At each end of a toy's row of three AA cells, a contact must join one pole to a soldered lead; 200,000 are needed a year. It slides into a slot in the plastic cell bay that is 13.8 mm wide at the mouth, 13.5 at the floor, 15 deep and about 0.5 thick, and must stay there without other help. From the floor, the cell's axis is 7.3 mm up, and a 3 mm wide gap beside one edge of the slot lets the lead's connection through to the inside; the contact meets either a plus pole, which reaches it between ribs, or a coil spring of 3.8 mm inner diameter that pushes with up to 6.4 N, and it must resist damp and the odd leaking cell.

The slot leaves room for thin strip only, and 200,000 a year suits a progressive die: 0.3 mm DC01 steel, nickel plated after stamping, so that the cut edges are covered too.

- The plate is 13.4 mm wide and 14.6 high, so it slides freely down to the floor.
- A barb on each edge, 0.25 mm high and near the top, makes it 13.9 wide. The slot is about 13.7 there, so each barb bites about 0.1 mm into the plastic. Its slant faces down for easy entry.
- A pressed pip on the cell's axis stands 0.5 mm proud. Its 2.6 mm top meets a plus pole between the ribs, and its 3.6 mm foot centres the 3.8 mm spring, so one shape serves both ends.
- A tag 2.6 mm wide passes the 3 mm gap and runs 5 mm below the floor, with a 1.2 mm hole for the wire.
- A 1.5 mm hole in the plate takes the die's pilot.

CAD program (CadQuery, mm):

```python
"""End contact."""

import cadquery as cq

BAY_FLOOR_Y = 19.2
CELL_Y = BAY_FLOOR_Y + 7.3
CONTACT_T = 0.3
CONTACT_WIDTH = 13.4
CONTACT_HEIGHT = 14.6
PIP_D, PIP_HEIGHT, BARB, BARB_AT = 2.6, 0.5, (0.25, 1.5), 3  # a barb's height and length
TAG_WIDTH, TAG_LENGTH, TAG_HOLE_D, TAG_HOLE_IN, CONTACT_PILOT_D = 2.6, 5, 1.2, 1.4, 1.5


def contact_pilot(width):
    return width / 2 - 2.4, -2.2


def tag_hole():
    return (TAG_WIDTH - CONTACT_WIDTH) / 2, TAG_HOLE_IN - CONTACT_HEIGHT - TAG_LENGTH


def contact_barb(width, side):
    """Corners of a barb that bites into the bay's rib."""
    return [(side * width / 2, -BARB_AT), (side * (width / 2 + BARB[0]), -BARB_AT - BARB[0]), (side * width / 2, -BARB_AT - BARB[1])]


def make_end_contact():
    """A battery contact, flat on z = 0 with its top edge on y = 0. The pip meets a plus pole or centres a spring."""
    right = CONTACT_WIDTH / 2
    left = -right
    outline = [
        (left, 0),
        (right, 0),
        *contact_barb(CONTACT_WIDTH, 1),
        (right, -CONTACT_HEIGHT),
        (left + TAG_WIDTH, -CONTACT_HEIGHT),
        (left + TAG_WIDTH, -CONTACT_HEIGHT - TAG_LENGTH),
        (left, -CONTACT_HEIGHT - TAG_LENGTH),
        *reversed(contact_barb(CONTACT_WIDTH, -1)),
    ]
    plate = (
        cq.Workplane("XY")
        .polyline(outline)
        .close()
        .moveTo(*tag_hole())
        .circle(TAG_HOLE_D / 2)
        .moveTo(*contact_pilot(CONTACT_WIDTH))
        .circle(CONTACT_PILOT_D / 2)
        .extrude(CONTACT_T)
    )
    pip = cq.Workplane(obj=cq.Solid.makeCone(PIP_D / 2 + PIP_HEIGHT, PIP_D / 2, PIP_HEIGHT)).translate(
        (0, CELL_Y - BAY_FLOOR_Y - CONTACT_HEIGHT, 0)
    )
    return plate.union(pip.translate((0, 0, CONTACT_T))).cut(pip)


result = make_end_contact()
```
